Two leaf chains lift the carriage of a stacker. Each end of each chain needs an anchor that also sets the chain's length.

- Chain BL646. Its last link brings two packs of plates, each 6.6 mm thick and 18 mm high, with their middles 6.6 mm either side of the centre. The pin is 7.94 mm, and the next pin lies 19 mm further on.
- Pull 21.9 kN at the rated load, pulsing with every lift.
- Two anchors screw into an arm of the mast, 60 mm thick, by an M24 thread that goes right through; the rod may stand out below. Two pass through a 40 mm beam by a 24.5 mm hole. One design must serve both places.
- Allow at least 100 mm of adjustment at the beam.
- The chain must still hinge freely at the anchor.
- 480 a year, indoors, lightly oiled.

One long M24 stud with a slotted head suits both places: it screws into the mast or takes nuts at the beam. I turn it from 42CrMo4 bar, because the pull pulses and threads are sensitive to that.

The rod is 253 mm long. With one nut above the beam and two below, about 140 mm of thread remains for setting the chain. A 19 mm neck under the head gives the thread a clean run-out. It bears 21,900 N / 284 mm² = 77 MPa. The web between the slots works harder: half the pull shears 2 × 5.5 × 6.2 mm² above the pin at 160 MPa.

The head is 36 mm across and 50 high. Two milled slots, 7 mm wide, take the plate packs with 0.4 mm of play. They are 21 mm deep, so the plates end 2.5 mm above the bottom. The reamed 8 mm pin hole lies 9.5 mm below the top. The next link then clears the head by 0.5 mm and can hinge.

CAD program (CadQuery, mm):

```python
"""Chain anchor."""

import cadquery as cq

BOTH = (-1, 1)  # left, right

CHAIN_PAIR = 6.6
ANCHOR_HEAD, ANCHOR_ROD = (36, 50), 253
ANCHOR_SLOT, ANCHOR_SLOT_DEEP, ANCHOR_PIN_D, ANCHOR_PIN_DROP = 7, 21, 8, 9.5
ANCHOR_D = 24


def anchor_blank():
    (d, high), r = ANCHOR_HEAD, ANCHOR_D / 2
    return (
        cq.Workplane("XZ")
        .polyline([
            (0, -ANCHOR_ROD),
            (r - 2, -ANCHOR_ROD),
            (r, 2 - ANCHOR_ROD),
            (r, -8),
            (r - 2.5, -8),
            (r - 2.5, 0),
            (d / 2, 0),
            (d / 2, high - 2),
            (d / 2 - 2, high),
            (0, high),
        ])
        .close()
        .revolve(360, (0, 0, 0), (0, 1, 0))
    )


d, high = ANCHOR_HEAD
slots = (
    cq.Workplane("XY", origin=(0, 0, high - ANCHOR_SLOT_DEEP))
    .pushPoints([(s * CHAIN_PAIR, 0) for s in BOTH])
    .rect(ANCHOR_SLOT, 2 * d)
    .extrude(ANCHOR_SLOT_DEEP)
)
pin = (
    cq.Workplane("YZ", origin=(0, 0, high - ANCHOR_PIN_DROP))
    .circle(ANCHOR_PIN_D / 2)
    .extrude(d, both=True)
)
anchor = anchor_blank().cut(slots).cut(pin)

result = anchor
```
